We need 500 a year of a guide for the right edge of a sliding cover, inside the hood of a bench reagent dispenser. It also holds the foam pad that gives the cover its drag, and the switch that senses it. In mm: x from the instrument's middle, y from the front, z from the bench.

- Cover: rim from x -16.6 to -13.2, lower face z 200, running from y 199 forward when shut and sliding 114 back. Its magnet is then at x -24, y 185, underside z 200.5.
- Pad: 8 across, 10 high, to be squeezed by 1.5 to 2 against the rim at y 172.
- Switch: flat case, fixing hole at x -9, y 185; it must lie within 11 below the magnet.
- Hood: bosses, 6 across with 2.4 holes, end at z 205, x -7, y 200 and 285; walls at x -1 and y 152.5.

The front end takes 19.5 N downward. No grease.

Three things share this rail: the cover's rim, a pad and a switch. I mill it from acetal, which lets the cover slide dry.

The rim rests on a ledge at z 200 that reaches x -17, just past the rim's inner edge. A wall at x -12.9 stands 0.3 mm beside it. The ledge is 10 mm thick, so the switch under it lies 10.5 mm below the magnet, within its range. A 2.3 mm hole takes the switch's screw.

The pad stands in a pocket 7.5 mm across and 10 mm deep, cut mostly into the wall. Below the ledge the pocket closes round the pad's lower 5 mm and grips it. Above, the pad bulges 2 mm out of the wall, and the rim squeezes it by 1.7 mm.

Two screws hold the guide to the bosses. The front end projects 47 mm past the first, where the wall alone takes 19.5 x 47/(7.2 x 15²/6) = 3.4 MPa.

CAD program (build123d, mm):

```python
"""Right guide. Its x starts at the line of the screws, x -7 in the instrument, and its z at the underside, z 190; y is the instrument's."""

from math import radians, tan
from build123d import *

Z = Vector(0, 0, 1)
CUT = Mode.SUBTRACT
COVER_X = (-128.5, -13)
COVER_EDGE_Z = 200
COVER_MAGNET = (-24, 185, 200.5)
GUIDE_Y, GUIDE_H, GUIDE_SCREW_Y, PAD_Y = (153, 296), 15, (200, 285), 172
RIGHT_GUIDE = (-7, 190)
GUIDE_PLAY, PAD_D, PAD_H, PAD_X = (0.1, 0.1), 8, 10, -3.9  # the pad holds the cover against the left guide


def rect(x0, x1, y0, y1, r=0, mode=Mode.ADD):
    with Locations(((x0 + x1) / 2, (y0 + y1) / 2)):
        RectangleRounded(x1 - x0, y1 - y0, r, mode=mode) if r else Rectangle(x1 - x0, y1 - y0, mode=mode)


def block(x0, x1, y0, y1, z0, z1, r=0, taper=0, mode=Mode.ADD):
    """Extrudes a rectangle with corners r from z0 to z1."""
    with BuildSketch(Plane.XY.offset(z0)) as sketch:
        rect(x0, x1, y0, y1, r)
    return extrude(sketch.sketch, z1 - z0, taper=taper, mode=mode)


def aim(point, way=Z):
    return Location(Plane(tuple(Vector(point)), z_dir=way))


def pegs(points, d, length, way=Z, taper=0, mode=Mode.ADD):
    """Round bosses that run from the points along way."""
    with Locations(*(aim(p, way) for p in points)):
        size = (Align.CENTER, Align.CENTER, Align.MIN)
        if taper:
            Cone(d / 2, d / 2 - length * tan(radians(taper)), length, align=size, mode=mode)
        else:
            Cylinder(d / 2, length, align=size, mode=mode)


def holes(points, d, depth, way=Z, taper=0):
    pegs(points, d, depth, way, taper, CUT)


x, z = RIGHT_GUIDE
with BuildPart() as guide:
    block(-10, 4.5, *GUIDE_Y, 0, GUIDE_H)
    block(-11, COVER_X[1] + GUIDE_PLAY[1] - x, *GUIDE_Y, COVER_EDGE_Z - z, GUIDE_H, mode=CUT)
    holes([(PAD_X, PAD_Y, GUIDE_H)], PAD_D - 0.5, PAD_H, -Z)  # grips the drag pad's foot
    holes([(0, y, 0) for y in GUIDE_SCREW_Y], 3.2, GUIDE_H)
    holes([(-2, COVER_MAGNET[1], 0)], 2.3, GUIDE_H)

result = guide.part
```
